On a robot's gripper, the larger of two suction cups needs a firm, level seat under a slotted aluminium bar.

- Bar: 40 × 40 mm, with an 8.2 mm slot open along the middle of each side.
- The cup's M10 stem passes up through the whole bar and is held by a nut on top. The cup's hexagon, 30 mm across flats, bears upward on this part.
- The cup's lip lies 31 mm below its hexagon's face. It must lie 35 mm below the bar, level with the other cup.
- On one side, a bracket on the bar's front ends 20 mm from the stem's axis.
- The cup pulls down with up to 195 N and tips across the bar with up to 3 N m.
- It must stay square to the bar while the nut is tightened.
- 1,000 a year.

The two lip heights give the floor: 35 − 31 = 4 mm between bar and hexagon. The floor lies across both lips of the slot, so the clamping force is spread along them and does not bear on the hexagon's footprint alone.

A flat plate would turn with the stem as the nut is tightened. I therefore make a channel, with 3 mm cheeks that reach up both sides of the bar to its top. They are 40.4 mm apart, so the channel slides on but can hardly twist.

The section is constant, which suits extruded 6063, sawn to length. At 36 mm long it reaches 18 mm from the stem and clears the bracket by 2 mm. The one hole, 10.2 mm, is drilled in a jig.

The stem and its nut hold everything, so no other fastener is needed. The lower outside edges have 2 mm chamfers. Tumbling takes off the saw's burrs before painting.

CAD program (FreeCAD, mm):

```python
"""Cup holder."""

import FreeCAD as App
import Part
from FreeCAD import Vector

LEAD = 0.5  # lead-in chamfer
BAR_W = 40
HOLDER_L, HOLDER_WALL, HOLDER_FLOOR, HOLDER_PLAY = 36, 3, 4, 0.4  # the channel that carries the wide cup
STEM_HOLE = 10.2


def broken(points):
    """An outline of (z, x). A third number chamfers that corner."""
    out = []
    for before, here, after in zip(points[-1:] + points[:-1], points, points[1:] + points[:1]):
        corner = Vector(here[1], 0, here[0])
        if len(here) == 2:
            out.append(corner)
            continue
        for other in (before, after):
            out.append(corner + (Vector(other[1], 0, other[0]) - corner).normalize() * here[2])
    return out


def holder_section():
    """(z, x), with z = 0 on the bar's lower face and z pointing down: a channel whose cheeks reach up both sides of the bar."""
    inner = (BAR_W + HOLDER_PLAY) / 2
    half = [(0, inner), (-BAR_W, inner, LEAD), (-BAR_W, inner + HOLDER_WALL, LEAD), (HOLDER_FLOOR, inner + HOLDER_WALL, 2)]
    return broken(half + [(z, -x, *edge) for z, x, *edge in half[::-1]])


section = holder_section()
profile = Part.Face(Part.makePolygon(section + section[:1]))
profile.translate(Vector(0, -HOLDER_L / 2, 0))
holder = profile.extrude(Vector(0, HOLDER_L, 0))
hole = Part.makeCylinder(STEM_HOLE / 2, HOLDER_FLOOR + 2, Vector(0, 0, -1))

result = holder.cut(hole)
Part.show(result)
```
